Under the chassis of a laboratory shaker, a flat rubber belt, 6 mm wide and 0.6 mm thick, drives the crankshaft from a 16 mm pulley on a 7 W motor that turns at 3,600 rpm, 58 mm away; the crank must reach at least 1,400 rpm. This pulley fits the shaft's lower end, which is 7.97 mm in diameter, ends 17.5 mm below the chassis and has a flat 5 mm long and 0.7 mm deep, centred 6 mm below the chassis. The belt's mid-plane lies 13.5 mm below the chassis, a retaining clip on the shaft reaches down to 2.4 mm and the bottom cover begins at 19.5 mm, and 1,000 pulleys a year are needed.

The ratio sets the diameter. Measured to the middle of the belt, a 40 mm rim gives 40.6 / 16.6 = 2.45, so the crank reaches 3,600 / 2.45 = 1,470 rpm. That is a little over the required speed and keeps most of the torque gain.

A flat belt wanders on a plain cylinder. The rim is therefore crowned, 40 mm across the middle and 39.7 mm at its edges, and needs no flanges. It is 8 mm wide, which leaves 1 mm on each side of the belt.

The shaft's flat lies above the belt, so a 19 mm hub rises 7 mm over the rim and carries an M4 cross hole for a set screw. The screw is reached beside the belt. The whole pulley is 15 mm high and ends 0.1 mm under the retaining clip.

I turn it from aluminium 6061 bar. Rim and 8 mm bore are cut in one chucking, so that they run true to each other.

CAD program (OpenSCAD, mm):

```openscad
// Shaft pulley, hub upward; z = 0 is its lower face, 17.5 mm below the chassis.

$fn = 192;

PULLEY_W = 8;
CROWN = 0.15;
BIG_PULLEY = [40, 19, 15, 8, 4];  // rim, hub, h, bore, screw
eps = 0.01;

// A round piece from its (diameter, z) corners.
module turned(outline) {
    rotate_extrude()
        polygon([for (p = outline) [p[0] / 2, p[1]]]);
}

// (diameter, z) from the hub's end over the crowned rim.
function pulley_outline(rim, hub, h) = [
    [hub - 0.6, h],
    [hub, h - 0.3],
    [hub, PULLEY_W],
    [rim - 2 * CROWN, PULLEY_W],
    [rim, PULLEY_W - 2],
    [rim, 2],
    [rim - 2 * CROWN, 0]
];

module pulley(rim, hub, h, bore, screw) {
    difference() {
        turned(concat([[bore, h]], pulley_outline(rim, hub, h), [[bore, 0]]));
        translate([0, 0, (PULLEY_W + h) / 2])
            rotate([0, 90, 0])
                cylinder(d = screw, h = hub / 2 + eps);
    }
}

pulley(BIG_PULLEY[0], BIG_PULLEY[1], BIG_PULLEY[2], BIG_PULLEY[3], BIG_PULLEY[4]);
```
